- Steers four thin air and sensor lines past a robot's wrist, so that they neither snag nor rub on the forearm.
- Datum: the wrist's centre; x forward, y sideways, z up, with the forearm level.
- It mounts under one cheek of the forearm's fork, on a flat at z −44, between y 36 and 44. M3 threads are at x −20 and −2, y 40.
- The wrist swings inside y 36, so nothing may reach in there.
- The bundle is 10 across. It should pass the point (33, 53, −66) along the direction (3, −4, −5), and slides to and fro with every move.
- A spiral behind it pulls with up to 20 N, from changing sides. Coolant mist.
- One for each arm, 40 a year.

An eye that stands askew to its foot would need several set-ups on a mill. Printed in PA12 it comes out in one piece, without a mould, and nylon is kind to sliding hoses.

The eye is a ring with a bore of 14, 22 outside and 7 wide, square to the lines' direction. The 10 mm bundle has 4 mm of play, and both lips are rounded 2.5 so that no edge cuts the hoses when they pull sideways.

The foot is 8 thick and as wide as the cheek, from y 36 to 44, so the wrist swings past it. Two M3 screws hold it, in 3.8 holes that allow for the printing.

The neck between foot and eye is about 11 by 8, and widens to 12 toward the eye. With 20 N at some 30 mm the stress is 600 / 117 ≈ 5 MPa, low for PA12.

The part in CadQuery (millimetres):

```python
"""Line guide."""

import math
import cadquery as cq

PRINT_HOLE = {3: 3.8, 4: 4.9}  # for screws through printed parts

FORK_INNER = 36
FORK_OUTER = 44
GUIDE_SEAT, GUIDE_HEEL, GUIDE_T, GUIDE_EYE = -44, -25, 8, (14, 22, 7)  # the eye: bore, outside, width
GUIDE_PLACE = (0, (FORK_INNER + FORK_OUTER) / 2, GUIDE_SEAT)
EYE_PLACE = cq.Plane(origin=(33, 53, -66), normal=(3, -4, -5))
GUIDE_BOLTS = [(x, 0) for x in (-20, -2)]


def side_prism(corners, y0, y1):
    """A side view with corners (x, z), or (x, z, radius) where one is rounded, drawn along y."""
    body = cq.Workplane("XZ", origin=(0, y0, 0)).polyline([c[:2] for c in corners]).close().extrude(y0 - y1)
    for corner in corners:
        if len(corner) > 2:
            x, z, radius = corner
            body = body.edges(cq.selectors.NearestToPointSelector((x, (y0 + y1) / 2, z))).fillet(radius)
    return body


(hole, outside, width), foot, eye = GUIDE_EYE, GUIDE_SEAT - GUIDE_T, EYE_PLACE.origin
side = [(GUIDE_HEEL, GUIDE_SEAT), (GUIDE_HEEL, foot, 2), (7, foot, 8), (eye.x - 10, eye.z - 4, 3), (eye.x + 2, eye.z + 3, 3), (15, GUIDE_SEAT, 8)]
arm = [(7, foot), (eye.x - 10, eye.z - 4, 3), (eye.x + 2, eye.z + 3, 3), (23, foot)]

ring = (
    cq.Workplane(EYE_PLACE)
    .workplane(offset=-width / 2)
    .circle(outside / 2)
    .extrude(width)
    .edges("%CIRCLE")
    .fillet(1.5)
)

# The bore, with a rounded mouth on both sides
lip = 2.5
mouth = hole / 2 + lip
mid = lip * math.sqrt(0.5)
bore = (
    cq.Workplane("XZ")
    .moveTo(0, -width)
    .lineTo(mouth, -width)
    .lineTo(mouth, -width / 2)
    .threePointArc((mouth - mid, -width / 2 + lip - mid), (hole / 2, -width / 2 + lip))
    .lineTo(hole / 2, width / 2 - lip)
    .threePointArc((mouth - mid, width / 2 - lip + mid), (mouth, width / 2))
    .lineTo(mouth, width)
    .lineTo(0, width)
    .close()
    .revolve(360, (0, 0, 0), (0, 1, 0))
)
bore = cq.Workplane(obj=bore.val().moved(cq.Location(EYE_PLACE)))

screw_holes = (
    cq.Workplane("XY", origin=GUIDE_PLACE)
    .pushPoints(GUIDE_BOLTS)
    .circle(PRINT_HOLE[3] / 2)
    .extrude(-GUIDE_T)
)

guide = (
    side_prism(side, FORK_INNER, FORK_OUTER)
    .union(side_prism(arm, FORK_INNER, FORK_OUTER + 4))
    .union(ring)
    .cut(bore)
    .cut(screw_holes)
)

result = guide
```
